A roller conveyor 970 mm long needs a left side wall that holds the roller axles and also serves as the stop against which cartons are pushed square, with up to 345 N. Measured from its lower outer edge at the infeed end, ten M8 axle ends lie 122 mm up, the first 45 mm along and then every 95.25 mm. Two cross ties with M8 threads meet it 40 up, at 616.5 and 913 along. An end stop takes M6 screws at 944 along, 70 and 135 up. Supports below have M8 threads 28 mm inward, at 69, 101, 743.4, 775.4, 897 and 929 along. A button box outside needs M4 screws at 176 and 224 along, 162 up. Carton bottoms run 147 mm up, and nothing may catch them. The hall is dusty; 300 a year are wanted.

One folded sheet can be bearing wall, guide and foot. I use 3 mm S235, laser-cut so that all axle holes come from one program and keep their pitch, then bent twice into a Z.

The wall is 245 mm high, so it stands 98 mm above the rollers and meets the pushed carton well above its bottom edge. The upper lip, 27 mm wide, turns outward. It stiffens the free edge against the 345 N push, and no edge faces the cartons.

The lower flange turns inward by 45 mm and lies on the supports, where six 9 mm holes take the M8 screws. Axles and cross ties also have 9 mm holes, the end stop 6.6 mm and the button box 4.5 mm. Apart from the button box's, all screws enter from outside or above, so a roller can be changed without taking the wall off. The button box's two screws come from inside, only 15 mm above the carton bottoms. Domed heads would stand 2.2 mm proud there, and miss the need that nothing may catch the cartons. So both 4.5 mm holes are countersunk from inside before the sheet is bent, 90° and 9 mm wide, for M4 x 10 countersunk screws that lie flush. These are still to be tried with soft cartons. The sheet is powder coated after a gusset is welded to its infeed end.

The part in build123d (millimetres):

```python
"""Conveyor left side. Its lower outer edge at the infeed end lies at x = -353, y = 0, z = 430; x runs inward, y along the wall and z up."""

import math
from types import SimpleNamespace as Sizes
from build123d import *

CONVEYOR = Sizes(at=(30, -1700), length=970, bed=430, left=-350, right=372, wall_top=675, sheet=3, lip=40, legs_x=355, legs_y=(85, 913), bolts_x=(-325, 345), bolts_y=(-16, 16), leg=50, leg_bottom=67)
ROLLERS = Sizes(d=50, z=552, first=45, pitch=95.25, count=10, end=285, lanes=(299, 317), sprocket=48, chain=(13.5, 7))  # 06B-1 chain, over its pins (ISO 606)
ROLLERS.hub_end = ROLLERS.lanes[1] + ROLLERS.chain[0] + 3
ROLLER_Y = [ROLLERS.first + k * ROLLERS.pitch for k in range(ROLLERS.count)]
PUSHER = Sizes(x=217, y=ROLLER_Y[7] + ROLLERS.pitch / 2, z=388, stroke=350, body=(-630, -220), height=64, plate=(548, 895, 612, 680), rim=28, sheet=3, post=(32, 10), bar=(100, 10))
END_STOP = Sizes(bottom=470, flange=38, screws=(500, 565), eye=(135, 618), rail=(30, 30, 2), eye_depth=24)  # cartons stop at the rail
CROSS_TIE = Sizes(y=(ROLLER_Y[6], CONVEYOR.legs_y[1]), z=470, bar=(16, 40), tapped=16)
BUTTON_BOX = (200, 607)
BUTTON_BOX_SINK = 9  # width of the 90 degree countersink for an M4 head
DOWN = (Align.CENTER, Align.CENTER, Align.MAX)
CLEAR = {2.5: 2.9, 3: 3.4, 4: 4.5, 5: 5.5, 6: 6.6, 8: 9, 10: 11}


def outline(points, plane=Plane.XY):
    """A closed outline; a third number rounds that corner."""
    with BuildSketch(plane) as sketch:
        Polygon(*[p[:2] for p in points], align=None)
        for x, y, radius in (p for p in points if len(p) == 3):
            fillet(sketch.vertices().sort_by_distance((x, y, 0))[0], radius)
    return sketch.sketch


def folded(points, thick, radius, plane):
    """The section of a folded sheet: points run along one face, and the metal lies to their left."""
    line = [Vector(*p) for p in points]
    ways = [(b - a).normalized() for a, b in zip(line, line[1:])]
    near, far = [], []
    for p, a, b in zip(line, ways[:1] + ways, ways + ways[-1:]):
        q = p + Vector(-a.Y - b.Y, a.X + b.X) * thick / (1 + a.dot(b))
        turn = a.cross(b).Z
        near.append((p.X, p.Y, radius + thick * (turn > 0)) if abs(turn) > 1e-6 else (p.X, p.Y))
        far.append((q.X, q.Y, radius + thick * (turn < 0)) if abs(turn) > 1e-6 else (q.X, q.Y))
    return outline(near + far[::-1], plane)


def facing(origin, z_dir, x_dir=None):
    return Location(Plane(origin=origin, z_dir=z_dir, x_dir=x_dir))


def drill(places, d, depth):
    """Plain holes, or tapped holes right through, down from each place."""
    with Locations(*places):
        Cylinder(d / 2, depth, align=DOWN, mode=Mode.SUBTRACT)


def beside(x, y, z):
    """A place on the left or the right face of the conveyor, looking outward."""
    side = math.copysign(1, x)
    return facing((x, y, z), (side, 0, 0), (0, side, 0))


LEFT_FACE = CONVEYOR.left - CONVEYOR.sheet
STOP_SCREW_Y = CONVEYOR.length - END_STOP.flange + 12
BED_BOLTS_Y = [y + dy for y in (*CONVEYOR.legs_y, PUSHER.y) for dy in CONVEYOR.bolts_y]
BUTTON_BOX_SCREWS = [(BUTTON_BOX[0] + side * 24, BUTTON_BOX[1] - 15) for side in (-1, 1)]


def conveyor_side(points, face, bolt_x, more):
    c = CONVEYOR
    with BuildPart() as part:
        extrude(folded(points, c.sheet, 3, Plane.XZ), c.length, dir=(0, 1, 0))
        drill([beside(face, y, ROLLERS.z) for y in ROLLER_Y] + [beside(face, y, CROSS_TIE.z) for y in CROSS_TIE.y], CLEAR[8], c.sheet)
        drill([beside(face, STOP_SCREW_Y, z) for z in END_STOP.screws], CLEAR[6], c.sheet)
        drill([(bolt_x, y, c.bed + c.sheet) for y in BED_BOLTS_Y], CLEAR[8], c.sheet)
        for places, d in more:
            drill(places, d, c.sheet)
    return part.part


c = CONVEYOR

with BuildPart() as part:
    add(conveyor_side([(LEFT_FACE - 27, c.wall_top - c.sheet), (LEFT_FACE, c.wall_top - c.sheet), (LEFT_FACE, c.bed), (LEFT_FACE + 45, c.bed)], LEFT_FACE, c.bolts_x[0],
                      [([beside(LEFT_FACE, *p) for p in BUTTON_BOX_SCREWS], CLEAR[4])]))
    with Locations(*[beside(LEFT_FACE, *p) for p in BUTTON_BOX_SCREWS]):  # sunk from inside, so that no screw head catches the cartons
        Cone(BUTTON_BOX_SINK / 2, BUTTON_BOX_SINK / 2 - c.sheet, c.sheet, align=DOWN, mode=Mode.SUBTRACT)

result = part.part
```
